A robot's computer rides on a round deck, open to the air, below UV-C lamps. It needs a mount. Measure from the deck's centre and top face, y rearward.

- Computer board: 80 x 100 mm, 1.6 mm thick and 140 g, centred at (0, 78). Its four holes lie at x ±29 and y ±43 from its middle, for 2.2 x 9.5 mm screws.
- The board's underside is 10 mm above the deck, so that air and screw heads have room.
- The deck is 6 mm thick, with 4.3 mm holes at (±15, 67) and (±15, 96) for M4 pan-head bolts.
- A post stands at (0, 135.5) on a 24 mm washer.
- The deck's central cable hole, 50 mm across, stays open.
- Five a year; reflected UV-C reaches the part.

With 140 g to carry, this is a spacing problem more than a strength problem. A flat plate with four bosses does it, printed flat in ASA. ASA is made to resist sunlight, not UV-C, which slowly yellows its surface and makes it brittle. It will do here, because the board covers the whole plate from above and the load is small. Look at the edges and bosses whenever the robot is serviced, and print a new tray if they chalk or crack.

The plate is 68 x 96 mm, 5 mm beyond the board's holes all round, and 3 mm thick. Its front edge ends at y 30, clear of the cable hole. At the rear an arc of radius 14 mm leaves 2 mm round the post's washer.

Four 6 mm bosses bring the board to 10 mm. The M4 heads reach about 6 mm, so nearly 4 mm stays free under the circuits. Each pilot hole is 1.9 mm across and 8.5 mm deep. The screws enter by 7.9 mm, so they pull tight before they bottom, and 1.5 mm of plate remains below.

CAD program (CadQuery, mm):

```python
"""Computer tray."""

import math
import cadquery as cq

LEFT, RIGHT = 1, -1
SIDES = (LEFT, RIGHT)


def polar(radius, degrees):
    return radius * math.cos(math.radians(degrees)), radius * math.sin(math.radians(degrees))


def pairs(*spots):
    """Each spot on the left, then its twin on the right."""
    return [(side * x, y) for x, y in spots for side in SIDES]


SMALL_PILOT = 1.9
M4_CLEAR = 4.3
POST_CIRCLE = 135.5
POST_RING = [polar(POST_CIRCLE, -90 + 60 * k) for k in range(6)]
REAR_GRID = pairs((15, 67), (15, 96))
WASHER = (8.4, 24, 2)
COMPUTER_Y = 78
COMPUTER_HOLES = pairs((29, -43), (29, 43))
TRAY_T, TRAY_H = 3, 10


def rounds(d, z0, z1, spots=((0, 0),)):
    """Upright bosses, or holes, from z0 to z1."""
    return cq.Workplane("XY", origin=(0, 0, z0)).pushPoints(spots).circle(d / 2).extrude(z1 - z0)


bosses = [(x, y + COMPUTER_Y) for x, y in COMPUTER_HOLES]
tray = (
    cq.Workplane("XY")
    .center(0, COMPUTER_Y)
    .rect(*[2 * v + 10 for v in COMPUTER_HOLES[2]])
    .extrude(TRAY_T)
    .edges("|Z")
    .fillet(5)
    .cut(rounds(WASHER[1] + 4, 0, TRAY_T, [POST_RING[3]]))
    .cut(rounds(M4_CLEAR, 0, TRAY_T, REAR_GRID))
    .union(rounds(6, TRAY_T, TRAY_H, bosses))
    .cut(rounds(SMALL_PILOT, 1.5, TRAY_H, bosses))
)

result = tray
```
